- Carrying handle for a candle lantern of 4.4 kg with its candles.
- Datum: the pivot axis, and its midpoint.
- It pivots in two upright lugs of 1.2 mm sheet with 6.5 mm holes. Their inner faces are 138 mm either side of the midpoint. The lugs can be threaded on before they are fixed.
- Between and just beyond the lugs lies a flat cap, 286 x 56 mm, with its top 4.5 mm below the axis. The handle must fall past it to either side and rest on the roof.
- Room for a hand: at least 55 mm above the cap. Nothing may stand more than 65.5 mm above the axis.
- Load: 90 N upward at the middle of the grip, with no permanent set.
- Rests on metal at up to 100 °C; painted. 1,000 a year.

A single bent wire can be grip, legs and pivots at once. The question is how thick. Taking the lugs as no help sideways, the grip sees 45 N x 138.6 mm = 6,240 N·mm. In 4 mm wire that makes 990 MPa at most, which hard-drawn spring wire bears without setting; its limit is about 1,100 MPa. Mild steel would stay bent.

The grip stands 63 mm above the axis, which gives 65 mm of clear height over the cap. The legs come down about 147 mm from the middle, outside the cap's ends, so the handle can drop to either side.

The ends turn inward and reach about 12 mm past the lugs. The lugs bear on straight wire, and the bends just outside them limit end movement. All four bends have an 8 mm centre-line radius, 6 mm inside, since spring wire cracks in tighter ones. The wire is cut, chamfered and bent in one plane on a wire bender.

The model, in CadQuery:

```python
"""Handle."""

import cadquery as cq

WIRE_CHAMFER = 0.4                          # on cut wire ends
HANDLE_D, HANDLE_RISE, HANDLE_END = 4, 63, 21
HANDLE_R = 8                                # the tightest bend that spring wire takes
HANDLE_TOP, HANDLE_BOTTOM = 297, 294.5      # spans, on the wire's centre

side = [(HANDLE_BOTTOM / 2 - HANDLE_END, 0), (HANDLE_BOTTOM / 2, 0), (HANDLE_TOP / 2, HANDLE_RISE)]
points = side + [(-x, z) for x, z in reversed(side)]
path = cq.Wire.makePolygon([cq.Vector(x, 0, z) for x, z in points]).fillet(HANDLE_R)

handle = (
    cq.Workplane("YZ", origin=(side[0][0], 0, 0))
    .circle(HANDLE_D / 2)
    .sweep(path)
    .faces("%PLANE")
    .edges()
    .chamfer(WIRE_CHAMFER)
)

result = handle
```
